In a drone's spray head a small motor spins a disc that throws liquid off as droplets. This part closes the head's housing, carries the motor and leads liquid to the disc. Datum: the spindle's axis; z is up from the arm's axis.
- Housing: bore 34.5, outside 38, lower end at z = −206, with 3.4 mm side holes at ±y, z = −201.5.
- Motor: a 20 mm nose from z = −211 to −196.8, under a 34 mm body; M3 threads in the nose's end at (0, ±7); a 5 mm spindle.
- The motor's feed pipe, 3.8 outside, ends at (−13.6, 0), z = −202.8, and gives 1.6 L/min.
- Disc: 78 in diameter, top at z = −220.5. Liquid must land in its 36 mm well.
- An M6 opening over the disc's outer part, for rinsing.
- It comes off with motor, hose and cable attached.
- 1,500 a year.

Nearly every surface is round about the spindle, so I turn the part from acetal, which resists crop chemicals, and drill the rest.

A spigot of 34.4 mm, 9 long, slides straight into the housing. Two M3 threads in its sides take screws through the housing's holes, so nothing has to twist the hose when it comes off.

The motor's nose sits in a 20.25 mm bore, on a floor 7 mm thick. Two screws from below hold it, and a 6 mm hole clears the spindle. Beside the bore, a 4 mm hole takes the feed pipe and drops the liquid 13.6 mm from the axis, inside the disc's well. About 1.5 mm of wall remains on each side of that hole.

The flange is 86 mm across. It overhangs the disc by 4 mm all round and stands 2.5 mm above it. An M6 thread, 33 mm out, is the rinsing opening.

CAD program (FreeCAD, mm):

```python
"""Feed cover. It carries the disc's motor, and leads the liquid from the motor's pipe on to the disc. It slides straight into the housing with hose and lead on, and two screws hold it."""

import FreeCAD as App
import Part
from FreeCAD import Vector

Y = Vector(0, 1, 0)
Z = Vector(0, 0, 1)
SIDES = (1, -1)
CLEAR = {3: 3.4, 4: 4.5, 5: 5.5, 6: 6.6}  # ISO 273 medium
LEAD_IN = 0.5

HEAD_D = 38
HEAD_END = -206
HEAD_BORE = 34.5
FEED_SPIGOT = 9
FEED_D, FEED_SHOULDER, FEED_UNDER, FEED_R, PORT_R = 86, -213, -218, 13.6, 33
SPINNER_Z = -211
SPINNER_SCREW_R = 7
SPINDLE_D = 5
SPINNER_NOSE_D = 20
FEED_HOLE = 4


def turn(profile):
    """Revolves points (diameter, place along the axis)."""
    points = [Vector(d / 2, 0, s) for d, s in profile]
    face = Part.Face(Part.makePolygon(points + points[:1]))
    return face.revolve(Vector(0, 0, 0), Z, 360)


FEED_TOP, FEED_SPIGOT_D = HEAD_END + FEED_SPIGOT, HEAD_BORE - 0.1
FEED_OUTSIDE = [(FEED_D - 2, FEED_UNDER), (FEED_D, FEED_UNDER + 1), (FEED_D, FEED_SHOULDER), (FEED_D - 7, HEAD_END - 2), (HEAD_D + 4, HEAD_END - 2), (HEAD_D, HEAD_END),
                (FEED_SPIGOT_D, HEAD_END), (FEED_SPIGOT_D, FEED_TOP - LEAD_IN), (FEED_SPIGOT_D - 2 * LEAD_IN, FEED_TOP)]
FEED_INSIDE = [(SPINDLE_D + 1, FEED_UNDER), (SPINDLE_D + 1, SPINNER_Z), (SPINNER_NOSE_D + 0.25, SPINNER_Z), (SPINNER_NOSE_D + 0.25, FEED_TOP)]
SPINNER_SCREWS = [(0, side * SPINNER_SCREW_R) for side in SIDES]
FEED_BORES = [Part.makeCylinder(FEED_HOLE / 2, FEED_TOP - FEED_UNDER, Vector(-FEED_R, 0, FEED_UNDER)),
              Part.makeCylinder(6 / 2, HEAD_END - 2 - FEED_UNDER, Vector(PORT_R, 0, FEED_UNDER)),
              *(Part.makeCylinder(CLEAR[3] / 2, SPINNER_Z - FEED_UNDER, Vector(x, y, FEED_UNDER)) for x, y in SPINNER_SCREWS),
              *(Part.makeCylinder(3 / 2, (FEED_SPIGOT_D - SPINNER_NOSE_D) / 2,
                                  Vector(0, side * FEED_SPIGOT_D / 2, HEAD_END + FEED_SPIGOT / 2), Y * -side) for side in SIDES)]

part = turn(FEED_OUTSIDE + FEED_INSIDE[::-1])
result = part.cut(FEED_BORES)
Part.show(result)
```
